The front castors of a tow tractor hang on a rocking beam, and the beam's pivot needs a seat on the frame's centre line. This part is that seat; 20 a year are made. Lengths count back from the rear face of the front cross tube.

- It bridges 167.5 mm, from that cross tube to the front wall of the battery tray. The cross tube is 30 mm high, and both tops are level.
- Two pivot lugs, 8 mm thick and 40 mm wide at the foot, stand on it at 31.5 to 39.5 mm and 126.5 to 134.5 mm.
- The pivot pushes up with 1,800 N, shared by the lugs, when a person stands on the deck's front edge. The castors trail by 28 mm, which shifts this push as far behind or ahead of the middle between the lugs.
- An M8 rod that clamps the batteries rises from its top at 155 mm.
- A sensor plate hangs under it on two M5 screws at 46 and 69 mm.

The lugs' middles are 95 mm apart, so with the push 28 mm off centre one lug brings about 1,430 N and the other 370 N. At worst the rear end of the span then carries 1,190 N, 37 mm from the rear lug. The bending moment is therefore only some 44 N·m. A 40 × 30 mm S235 tube with 3 mm walls has a section modulus of about 3,200 mm³, so it sees 14 MPa.

Its 40 mm width equals the lugs' feet, and its 30 mm height makes it level with the cross tube above and below. Both ends are sawn square and welded.

The wall is too thin for a good M8 thread, so rivet nuts carry the rod and the sensor plate: one 11 mm hole in the top and two 7 mm holes underneath. All are countersunk, so that the heads sit flush.

The part in CadQuery (millimetres):

```python
"""Spine. x counts back from the cross tube's rear face, y is up from the tube's mid-height."""

import cadquery as cq

SKIN = 2
TUBE_W, TUBE_D, TUBE_WALL, TUBE_R = 40, 30, 3, 4
BRACKET = 3
POST_BACK = SKIN + TUBE_W
RIVET_NUTS = {5: (7, 9.8), 6: (9, 12), 8: (11, 12.9)}
RIVET_SINK = 0.5
BATTERY = (306, 169, 211)
BATTERY_Y = 300
TRAY_W = BATTERY[1] + 4 * BRACKET  # over its walls and their bends
ROD_REACH = 103
ROD_Y = BATTERY_Y - ROD_REACH
SENSOR_BOLTS = (88, 111)

LENGTH = BATTERY_Y - TRAY_W / 2 - POST_BACK


def bar(depth, width, radius):
    return (
        cq.Workplane("YZ")
        .rect(depth, width)
        .extrude(LENGTH)
        .edges("|X")
        .fillet(radius)
    )


tube = bar(TUBE_D, TUBE_W, TUBE_R).cut(
    bar(TUBE_D - 2 * TUBE_WALL, TUBE_W - 2 * TUBE_WALL, TUBE_R - TUBE_WALL)
)

# sensor bolts, from below
d = RIVET_NUTS[5][0]
tube = (
    tube.copyWorkplane(cq.Workplane("XZ", origin=(0, -TUBE_D / 2, 0)))
    .pushPoints([(y - POST_BACK, 0) for y in SENSOR_BOLTS])
    .cskHole(d, d + 2 * RIVET_SINK, 90, depth=2 * TUBE_WALL)
)

# battery rod, from above
d = RIVET_NUTS[8][0]
result = (
    tube.copyWorkplane(cq.Workplane("ZX", origin=(0, TUBE_D / 2, 0)))
    .pushPoints([(0, ROD_Y - POST_BACK)])
    .cskHole(d, d + 2 * RIVET_SINK, 90, depth=2 * TUBE_WALL)
)
```
